- The key on the left of a robot's hand grip. Squeezing it works a three-position safety switch; 120 a year.
- Datum: the grip's middle plane, x = 0, and the switch's axis, which runs along x.
- The switch's plunger ends at x = 12 mm and travels 3.5 mm inward. The collar that holds the switch is 16 mm across and ends at x = 6.3.
- The opening in the grip's side is a triangle with corners at (−18.5, −22.5), (17.5, −2.5) and (−4.5, 19.5) mm from the switch's axis, rounded by 4 mm, and 0.1 mm wider all round for the glue. The wall is 2.5 mm.
- The grip's side is curved; its surface lies about 13 to 19 mm from the middle plane.
- It must be found by touch, and must not press the switch at rest.
- Skin oil, sweat, disinfectant.

A hard key would need a guide and a seal. A hollow rubber one is spring, guide and seal together, so I mould it in NBR, which resists skin oil.

The outer skin follows the grip's curve 0.8 mm proud, and skin and rim are 1.6 mm thick, so the middle can sink while the rim stays glued in the opening. Standing 0.8 mm proud is enough to feel. Toward the corner at (17.5, −2.5) the grip curves away, so `inward` moves the ends of the sections out by 0.8 mm where the wall is negative. Drawn in instead, they would thin the skin there to about 0.9 mm and leave it flush with the grip. The rim reaches back past the wall to x = 6.6 and clears the switch's collar by 0.3 mm.

Inside, a 5 mm stem points at the plunger and ends 0.3 mm short of it, so moulding scatter doesn't preload a safety switch. The opening has no ledge, and the rim passes round the collar, so a plain key could be glued in 0.3 mm too deep, and its stem would touch the plunger. A brim therefore reaches 1.5 mm past the rim all round, 0.8 mm thick, and bears on the grip's side. It sets the depth, and glue under it only widens the gap at the plunger. While the glue sets, the key is pressed down on the brim alone, where the grip backs it: the middle gives, and pressure over the rim would bend the brim and let the stem sink toward the plunger. The back is open and flat: the mould parts there and under the brim, and its core forms the hollow and the stem.

The part in CadQuery (millimetres):

```python
"""Left enabling key. A rubber key that stands a little proud of the grip.

x = 0 is the grip's middle plane; the switch's axis lies at y = 84.5, z = -24.5.
"""

import math
import cadquery as cq

GRIP = [(64, 38, 94, 38, 15, 0.5, 2), (64, 20, 94, 20, 15, 0.5, 2), (63.5, -2, 96, 0, 15.5, 0.5, 2), (62, -26, 101, -15, 17, 0.5, 2), (62, -44, 105, -24, 19, 0.5, 2), (63, -55, 107, -29, 20, 0.5, 2)]
GRIP_KEY, KEY_CORNER, KEY_BACK, KEY_WEB, KEY_SWITCH = [(66, -47), (102, -27), (80, -5)], 4, 6.6, 3, (84.5, -24.5)  # corners in y and z; x of the key's back
KEY_PROUD, KEY_RIM, KEY_SKIN, KEY_STEM = 0.8, 1.6, 1.6, 5  # the key is a hollow rubber skin, whose stem stands 0.3 off its switch
KEY_BRIM = 1.5  # how far its brim reaches past the rim; it bears on the grip's side and sets the key's depth
SWITCH = (13, 7)
SWITCH_STROKE = 3.5


def section(y0, z0, y1, z1, half, mid, full):
    """One half of a row's outline, from its inner to its outer point."""
    inner, outer = cq.Vector(0, y0, z0), cq.Vector(0, y1, z1)
    widest, step, points = inner + (outer - inner) * mid, cq.Vector(half * math.pi / 12, 0, 0), []
    for k in range(13):
        c, s = abs(math.cos(k * math.pi / 12)), math.sin(k * math.pi / 12)
        reach = (c**full + s**full) ** (-1 / full) if k > 6 else 1
        points.append(widest + ((inner if k < 6 else outer) - widest) * (c * reach) + cq.Vector(half * s * reach, 0, 0))
    return cq.Edge.makeSpline(points, tangents=[step, step * -1], parameters=list(range(13)), scale=False)


def between(rows):
    """The rows with one more between each two, on a smooth curve that doesn't overshoot."""
    rates = [[v - u for u, v in zip(a, b)] for a, b in zip(rows, rows[1:])]
    slopes = [rates[0], *([2 * p * q / (p + q) if p * q > 0 else 0 for p, q in zip(a, b)] for a, b in zip(rates, rates[1:])), rates[-1]]
    out = [rows[0]]
    for a, b, p, q in zip(rows, rows[1:], slopes, slopes[1:]):
        out += [tuple((u + v) / 2 + (s - t) / 8 for u, v, s, t in zip(a, b, p, q)), b]
    return out


def inward(rows, wall):
    """The rows of the room that a wall leaves inside. A negative wall moves them out."""
    out = []
    for before, row, after in zip([rows[0], *rows], rows, [*rows[1:], rows[-1]]):
        moved = []
        for i, j in ((0, 2), (2, 0)):
            normal = cq.Vector(before[i + 1] - after[i + 1], after[i] - before[i], 0).normalized()
            way = wall * math.copysign(1, normal.dot(cq.Vector(row[j] - row[i], row[j + 1] - row[i + 1], 0)))
            moved += [row[i] + normal.x * way, row[i + 1] + normal.y * way]
        out.append((*moved, row[4] - wall, *row[5:]))
    return out


def flowing(rows, wall=0):
    """A smooth solid through the rows, or the room inside it."""
    rows = between(rows)
    curves = [section(*row) for row in (inward(rows, wall) if wall else rows)]
    outlines = [cq.Wire.assembleEdges([curve, curve.mirror("YZ")]) for curve in curves]
    return cq.Workplane(obj=cq.Solid.makeLoft(outlines))


def key_prism(play=0):
    """The outline of an enabling key, from its back outward."""
    return (
        cq.Workplane("YZ", origin=(KEY_BACK, 0, 0))
        .polyline(GRIP_KEY)
        .close()
        .offset2D(-KEY_CORNER)
        .offset2D(KEY_CORNER + play)  # rounds the corners
        .extrude(20)
    )


def key_hollow():
    stem = (
        cq.Workplane("YZ", origin=(KEY_WEB / 2 + SWITCH[1] + SWITCH_STROKE + 0.3, *KEY_SWITCH))
        .circle(KEY_STEM / 2)
        .extrude(20)
    )
    return flowing(GRIP, KEY_SKIN - KEY_PROUD).intersect(key_prism(-KEY_RIM)).cut(stem)


grip = flowing(GRIP).cut(key_prism())  # the grip round the opening, on which the brim bears

result = (
    flowing(GRIP, -KEY_PROUD)
    .intersect(key_prism(KEY_BRIM))
    .cut(grip)
    .cut(key_hollow())
)
```
